Between a press's shaft and its hot plate goes a carrier that takes 2.5 kN. Positions are from the shaft's axis. The shaft has an 18.9 mm shoulder, a 15 mm spigot 5.5 mm long with a flat 6 mm from its axis, and an M10 stud with a flange nut, 21.8 mm across its flange. The hot plate, at up to 288 °C, hangs on three ceramic spacers, 12 mm in diameter and 15 mm high, at 25 mm radius and 120° apart, one of them opposite the cable; flush M5 screws pass through them. A cable gland (M16 x 1.5) sits at 30 mm, 124° anticlockwise from the spigot's flat, seen from above. A thin cover lies flat on top and is earthed by an M4 screw at 46 mm, on the gland's side; another M4 earth screw enters from below at 37 mm on the opposite side. 1,000 a year.

The force enters at the shaft's shoulder and leaves through three spacers, 833 N each. From the shoulder's edge to a spacer is 15.5 mm, so each arm sees 12.9 N m. With 24 mm of width and 6 mm of steel that is 90 MPa. The weakest section crosses the centre hole, 6 mm from the axis toward the spacer opposite the cable: 27 mm of width less 9 mm of hole leaves 18 mm, and the lever to the spacer is 19 mm, so 15.8 N m gives at most about 147 MPa. That is still below S235's yield of 235 MPa. The spacers hold most of the heat back, so plain steel is enough.

The shape is only what the fixings need: a bar 97 x 26 mm for gland and earth screws, with arms out to the spacers. Little metal also means little heat picked up from the hot plate.

The centre hole is 15.2 mm with a flat, so the shaft can't turn and the cable keeps its angle to the shaft. At 6 mm the plate is thicker than the 5.5 mm spigot, so the nut clamps the plate. The M5 holes are countersunk, to let the cover lie flat.

The outline is laser-cut, the small holes are drilled and tapped, and the part is zinc plated, which leaves it conductive for earthing.

The model, in FreeCAD:

```python
"""Heater mount. It stands on the spacers, and carries shaft, gland and cover."""

import FreeCAD as App
import Part
from FreeCAD import Vector
from math import cos, radians, sin, sqrt

CLEAR = {3: 3.4, 4: 4.5, 5: 5.5, 6: 6.6, 8: 9, 10: 11, 12: 13}  # clearance holes


def polar(r, angle):
    return r * cos(radians(angle)), r * sin(radians(angle))


LEAD_ANGLE = 124
GLAND_M = 16
GLAND_AT = (30, 0)
SPACER_R = 25
SPACER_ANGLES = (60, 180, 300)
MOUNT_T, MOUNT_W, MOUNT_XS, MOUNT_R = 6, 26, (-44, 53), 10
MOUNT_SINK = 11.4
SPIGOT_D = 15
SPIGOT_FLAT = 6
SPIGOT_PLAY = 0.2
MOUNT_BOND_AT, COVER_BOND_AT = (-37, 0), (46, 0)
SPACERS = [polar(SPACER_R, angle) for angle in SPACER_ANGLES]

Z = Vector(0, 0, 1)

mount = Part.makeBox(
    MOUNT_XS[1] - MOUNT_XS[0], MOUNT_W, MOUNT_T, Vector(MOUNT_XS[0], -MOUNT_W / 2, 0)
)
upright = [e for e in mount.Edges if abs(e.tangentAt(e.FirstParameter).z) > 0.9]
mount = mount.makeFillet(MOUNT_R, upright)

arm_r = (MOUNT_W - 2) / 2
arm_outline = Part.Wire([
    Part.LineSegment(Vector(0, -arm_r, 0), Vector(SPACER_R, -arm_r, 0)).toShape(),
    Part.Arc(
        Vector(SPACER_R, -arm_r, 0),
        Vector(SPACER_R + arm_r, 0, 0),
        Vector(SPACER_R, arm_r, 0),
    ).toShape(),
    Part.LineSegment(Vector(SPACER_R, arm_r, 0), Vector(0, arm_r, 0)).toShape(),
    Part.Arc(Vector(0, arm_r, 0), Vector(-arm_r, 0, 0), Vector(0, -arm_r, 0)).toShape(),
])
arm = Part.Face(arm_outline).extrude(Vector(0, 0, MOUNT_T))
for angle in SPACER_ANGLES:
    mount = mount.fuse(arm.rotated(Vector(0, 0, 0), Z, angle))
mount = mount.removeSplitter()

spigot_r = (SPIGOT_D + SPIGOT_PLAY) / 2
flat_x = SPIGOT_FLAT + SPIGOT_PLAY / 2
flat_y = sqrt(spigot_r**2 - flat_x**2)
spigot_outline = Part.Wire([
    Part.Arc(
        Vector(flat_x, flat_y, 0), Vector(-spigot_r, 0, 0), Vector(flat_x, -flat_y, 0)
    ).toShape(),
    Part.LineSegment(Vector(flat_x, -flat_y, 0), Vector(flat_x, flat_y, 0)).toShape(),
])
spigot_hole = Part.Face(spigot_outline).extrude(Vector(0, 0, MOUNT_T))
mount = mount.cut(spigot_hole.rotated(Vector(0, 0, 0), Z, -LEAD_ANGLE))

screw_r = CLEAR[5] / 2
sink_depth = MOUNT_SINK / 2 - screw_r  # 90 degree countersink
for x, y in SPACERS:
    mount = mount.cut(Part.makeCylinder(screw_r, MOUNT_T, Vector(x, y, 0)))
    mount = mount.cut(
        Part.makeCone(
            screw_r, MOUNT_SINK / 2, sink_depth, Vector(x, y, MOUNT_T - sink_depth)
        )
    )

for (x, y), d in ((GLAND_AT, GLAND_M), (MOUNT_BOND_AT, 4), (COVER_BOND_AT, 4)):
    mount = mount.cut(Part.makeCylinder(d / 2, MOUNT_T, Vector(x, y, 0)))

result = mount
Part.show(result)
```
